- Tray of a small radio transmitter worn in the palm of a therapy glove. It slides in and out of a cloth pocket for washing.
- Datum: the middle of the circuit board's underside, z away from the palm.
- Board: 46 x 28 x 1 mm, corners R 2.6. Two notches, 7.4 mm wide, come in from its long sides at x = 3, with round ends centred on y = ±9.6.
- Stack above the board: switch 4.3 mm, 0.3 mm of free travel, rubber 1.2 mm, cover 2 mm.
- Cover: fits inside this part's rim, and has two posts at (3, ±9.6) that end at z = 2.
- Screws: 2.2 x 6.5 mm, heads 4.2 mm wide and 1.8 mm high, driven from the palm side into the posts. Nothing may stick out toward the skin.
- Pocket: stretch cloth, 50.6 x 32.6 mm and 9.8 mm high inside.
- Sweat, and the pressure of a clenched hand. Yearly need: 30,000.

Flat and smooth is what a palm and a tight pocket ask for. The stack of board, switch, rubber and cover is 8.8 mm, and a 1.2 mm floor makes 10 mm. In plan the shell is 49 x 31 mm with R 4 corners, which slides into the pocket with 0.8 mm to spare a side. In height it stretches the cloth by 0.2 mm. A clenched hand would press square outer edges into palm and cloth, so they are rounded, by R 1 at the floor and R 0.5 at the rim. This leaves 1.28 mm of plastic at the floor's edge, and 0.7 mm of the rim flat beside the cover.

The walls are 1.2 mm thick. One degree of draft still leaves the board about 0.15 mm a side at the floor.

Two bosses, 7 mm wide, rise through the board's notches to the cover's posts. They clear the notches by 0.2 mm a side, so it is the walls, at 0.15 mm, that locate the board. From below, each is hollowed by a 4.8 mm well, 2 mm deep, which swallows the 1.8 mm screw head. The head then bears on 1.2 mm of plastic, and 5.3 mm of the screw is left for the post.

ABS is tough enough for the thin floor and suits injection moulding. All features lie in the direction of opening, so the mould has no side core. Its halves meet 0.5 mm below the rim, where the rim's rounding begins.

The model, in OpenSCAD:

```openscad
// Switch shell. Slides into the palm pocket. z = 0 is its underside, toward the palm; the brief's datum, the board's underside, lies at z = SHELL_WALL.

$fn = 96;
eps = 0.01;

DRAFT = 1;
SHELL = [49, 31, 10];
SHELL_R = 4;
SHELL_WALL = 1.2;
// the outer edges are rounded for palm and pocket
FLOOR_EDGE = 1;
RIM_EDGE = 0.5;
PALM_SWITCH_X = 3;
COVER_SCREWS = [for (side = [-1, 1]) [PALM_SWITCH_X, side * 9.6]];
COVER_SEAT = 2;
COVER_WELL = 4.8;
COVER_BOSS = 7;
SCREW_CLEAR = 2.5;

// The shell's corner radius at z, inset from its outside.
function corner_r(z, by = 0) = SHELL_R - by - (SHELL[2] - z) * tan(DRAFT);

// The centre of an edge's rounding, as [radius, z] in a corner.
function edge_centre(z, edge) = [corner_r(z) - edge / cos(DRAFT), z];

function arc(centre, r, from, to, steps = 24) =
    [for (i = [0:steps])
        let (a = from + (to - from) * i / steps)
        centre + r * [cos(a), sin(a)]];

// Spans a block between four copies of its round corner.
module corners() {
    hull()
        for (x = [-1, 1], y = [-1, 1])
            translate([x * (SHELL[0] / 2 - SHELL_R), y * (SHELL[1] / 2 - SHELL_R), 0])
                children();
}

module shell_outside() {
    corners()
        rotate_extrude()
            polygon(concat(
                [[0, 0]],
                arc(edge_centre(FLOOR_EDGE, FLOOR_EDGE), FLOOR_EDGE, -90, -DRAFT),
                arc(edge_centre(SHELL[2] - RIM_EDGE, RIM_EDGE), RIM_EDGE, -DRAFT, 90),
                [[0, SHELL[2]]]
            ));
}

// From the shell's rim down to its floor.
module shell_inside() {
    corners()
        translate([0, 0, SHELL_WALL])
            cylinder(h = SHELL[2] - SHELL_WALL + eps,
                     r1 = corner_r(SHELL_WALL, SHELL_WALL),
                     r2 = corner_r(SHELL[2] + eps, SHELL_WALL));
}

// A drafted boss or well, d across at z = 0; its root runs on by eps.
module post(d, height) {
    translate([0, 0, -eps])
        cylinder(h = height + eps,
                 d1 = d + 2 * eps * tan(DRAFT),
                 d2 = d - 2 * height * tan(DRAFT));
}

// The wells for the cover's screws.
module shell_underside() {
    for (at = COVER_SCREWS)
        translate(at) {
            post(COVER_WELL, COVER_SEAT);
            translate([0, 0, COVER_SEAT - eps])
                cylinder(h = SHELL_WALL + 2 * eps, d = SCREW_CLEAR);
        }
}

difference() {
    union() {
        difference() {
            shell_outside();
            shell_inside();
        }
        for (at = COVER_SCREWS)
            translate([at[0], at[1], SHELL_WALL])
                post(COVER_BOSS, COVER_SEAT);
    }
    shell_underside();
}
```
